A self-driving vehicle's welded chassis needs a lengthwise member on each side, 400 a year, standing on the floor plate and reaching the top plate 144 mm above it. Measured from mid-length and the floor plate's top, it meets two 5 mm cross members of full height at ±115 mm and holds the inner ends of two 25 mm suspension pins at ±208 mm, 37 mm up, each pushing up or down with about 2 kN. A 60 mm square drive motor passes across it at mid-length, centred 37 mm up, and moves 10 mm up and 6 mm down; cables of up to 6 mm must cross in front of and behind the motor, about 100 mm up. End panels limit it to ±400 mm, and it works indoors in light oil mist.

All the interfaces lie in one plane, so a flat laser-cut plate of S235 does the job: 5 mm thick, 790 long and 144 high. A pin's 2 kN on 25 × 5 mm is 16 MPa.

Slots 5.2 mm wide run from the top edge to half height at ±115 mm. The cross members, slotted from below, drop into them and square the frame before welding. The motor gets an opening 88 mm wide and 90 mm high, open at the bottom, which leaves over 10 mm above it at full travel. Six cable windows of 59 × 53 mm sit high in the plate, clear of the pins, with 12 mm corner radii that an edge strip can follow.

Welding would pull finished holes out of line, so the two pin holes are reamed afterwards, together with the posts that hold the same pins. Powder coating follows once the pins are welded in behind the plate, with their bearing surfaces masked: a coat of 0.06 to 0.1 mm would close the 0.04 mm of play that the pins have in their holes.

The part in build123d (millimetres):

```python
"""Web. Stands lengthwise on the floor plate and slots into the cross beams. z = 0 is the ground, 33 mm below the floor plate's top."""

import math
from collections import namedtuple
from build123d import *

PITCH = {3: 0.5, 4: 0.7, 5: 0.8, 6: 1, 8: 1.25}
CORE = {3: 2.5, 4: 3.3, 5: 4.2, 6: 5, 8: 6.8}
LEFT = (-1, 0, 0)
SKIRT_Z = 25
BASE_TOP = 182
TOP_T = 5
FLOOR_T = 8
PLATE_T = 5
FLOOR_Z = SKIRT_Z + FLOOR_T
FRAME_TOP = BASE_TOP - TOP_T
WEB_HALF = 395
BEAM_Y = 115
WEB_WAYS = (-345, -260, -160, 160, 250, 345)
WAY_Z = 135
WAY = (59, 53)
WAY_R = 12
PIVOT_Y = 208
WHEEL = (140, 44)
AXLE_Z = WHEEL[0] / 2
PIVOT_D = 25


def corners(w, h):
    return [(x * w / 2, y * h / 2) for x, y in ((1, 1), (-1, 1), (-1, -1), (1, -1))]


def outline(points, radius=0):
    """A face inside the points (u, v) or (u, v, corner radius)."""
    marks = []
    for a, b, c in zip(points[-1:] + points[:-1], points, points[1:] + points[:1]):
        r, tip = b[2] if len(b) > 2 else radius, Vector(*b[:2])
        u, v = (Vector(*a[:2]) - tip).normalized(), (Vector(*c[:2]) - tip).normalized()
        half = math.radians(u.get_angle(v)) / 2
        reach = r / math.tan(half)
        marks.append((tip + u * reach, tip + (u + v).normalized() * (r / math.sin(half) - r), tip + v * reach) if r else (tip, tip))
    edges = []
    for mark, following in zip(marks, marks[1:] + marks[:1]):
        if len(mark) == 3:
            edges.append(Edge.make_three_point_arc(*mark))
        if (following[0] - mark[-1]).length > 1e-6:
            edges.append(Edge.make_line(mark[-1], following[0]))
    face = Face(Wire(edges))
    return face if face.normal_at().Z > 0 else -face


def cut(sketches, plane=Plane.XY, reach=1000):
    """Cuts the outlines right through the piece that is being built."""
    for sketch in sketches:
        extrude(plane * sketch, reach, both=True, mode=Mode.SUBTRACT)


def window(x, y, w, h, r=0):
    return Pos(x, y) * outline(corners(w, h), r)


def section(profile):
    """The half section of a round piece, ready to revolve about z."""
    return Plane.XZ * outline(profile)


Drilling = namedtuple("Drilling", "at along d depth kind blind sink bore fine", defaults=("clear", False, 0, None, None))


def pitch_of(hole):
    return hole.fine or PITCH.get(hole.d, 1)


def drilled_depth(hole):
    """A blind thread is drilled two pitches further, a blind reamed hole 1 mm."""
    return hole.depth + hole.blind * {"tapped": 2 * pitch_of(hole), "reamed": 1}.get(hole.kind, 0)


def pilot_d(hole):
    return {"tapped": hole.d - hole.fine if hole.fine else CORE.get(hole.d), "reamed": hole.d - (0.2 if hole.d > 3 else 0.1)}.get(hole.kind, hole.d)


def drill(drillings):
    """Cuts the holes from the piece that is being built."""
    cutters = []
    for h in drillings:
        r, core, deep = h.d / 2, pilot_d(h) / 2, drilled_depth(h)
        mouth = [(h.bore[0] / 2, -1), (h.bore[0] / 2, h.bore[1]), (r, h.bore[1])] if h.bore else [(h.sink / 2 + 1, -1), (r, h.sink / 2 - r)] if h.sink else [(r, -1)]
        end = [(core, h.depth), (core, deep)] * (deep > h.depth) + [(0, deep + core * math.tan(math.radians(31)))] if h.blind else [(0, h.depth)]
        cutters.append(Plane(h.at, z_dir=h.along) * Solid.revolve(section([(0, -1), *mouth, (r, h.depth), *end]), 360, Axis.Z))
    add(cutters, mode=Mode.SUBTRACT)


FRAME_H, FRAME_MID, SLOT = FRAME_TOP - FLOOR_Z, (FRAME_TOP + FLOOR_Z) / 2, PLATE_T + 0.2


def web_holes():
    """Reamed in line with the pivot posts once the chassis is welded."""
    return [Drilling((PLATE_T / 2, y, AXLE_Z), LEFT, PIVOT_D, PLATE_T, "reamed") for y in (-PIVOT_Y, PIVOT_Y)]


with BuildPart() as web:
    extrude(Plane.YZ * window(0, FRAME_MID, 2 * WEB_HALF, FRAME_H), PLATE_T / 2, both=True)
    cut([window(y, WAY_Z, *WAY, WAY_R) for y in WEB_WAYS] + [window(0, FLOOR_Z, 88, 180, 12)], Plane.YZ)
    cut([window(y, FRAME_TOP, SLOT, FRAME_H + 0.4) for y in (-BEAM_Y, BEAM_Y)], Plane.YZ)
    drill(web_holes())

result = web.part
```
